A robot's computer hangs on a removable tray that shuts an opening in the tower's floor from below, and the joint has to keep out spray and dust each time the tray goes back. The tray is 302 x 220 mm with 12 mm corners, of 2.3 mm aluminium; the opening, on the same centre, is 266 x 184 mm with 8 mm corners. Ten M4 screws, at (±105, ±101), (0, ±101) and (±142, ±48) mm, pull the tray up against steel spacer rings of 7 mm outside diameter that hold the gap at 1.6 mm. Expect -20 to 60 °C and a yearly need of 120.

Screws stand up to 105 mm apart on a thin tray, so a hard gasket would bow it between them. Soft closed-cell foam seals with little force and doesn't soak up water.

The sheet is 2.4 mm thick as cut. The spacers stop it at 1.6 mm, so it is squeezed by a third whatever the fitter's torque.

It is a frame 18 mm wide that follows the tray outside and the opening inside. The ten 7 mm holes fit round the spacers and lie in the middle of that width, which leaves 5.5 mm of foam on both sides of each. Laser cutting from self-adhesive sheet needs no punch, and the adhesive keeps the frame on the tray when it comes down.

CAD program (CadQuery, mm):

```python
"""Tray gasket."""

import cadquery as cq

COMPUTER_TRAY = (302, 220)
FLOOR_OPENING = (266, 184)
TRAY_FOAM = 2.4
TRAY_SCREWS = [(x, y) for x in (-105, 0, 105) for y in (-101, 101)] + [(x, y) for x in (-142, 142) for y in (-48, 48)]
SPACER_D = 7


def foam_seal(outline, thickness):
    """It sticks to z = 0, and is drawn as it is cut: a third of it stands into the face that squeezes it."""
    return cq.Workplane("XY").placeSketch(outline).extrude(thickness)


outline = (
    cq.Sketch()
    .rect(*COMPUTER_TRAY)
    .vertices()
    .fillet(12)
    .reset()
    .face(cq.Sketch().rect(*FLOOR_OPENING).vertices().fillet(8), mode="s")
    .push(TRAY_SCREWS)
    .circle(SPACER_D / 2, mode="s")
    .reset()
)

result = foam_seal(outline, TRAY_FOAM)
```
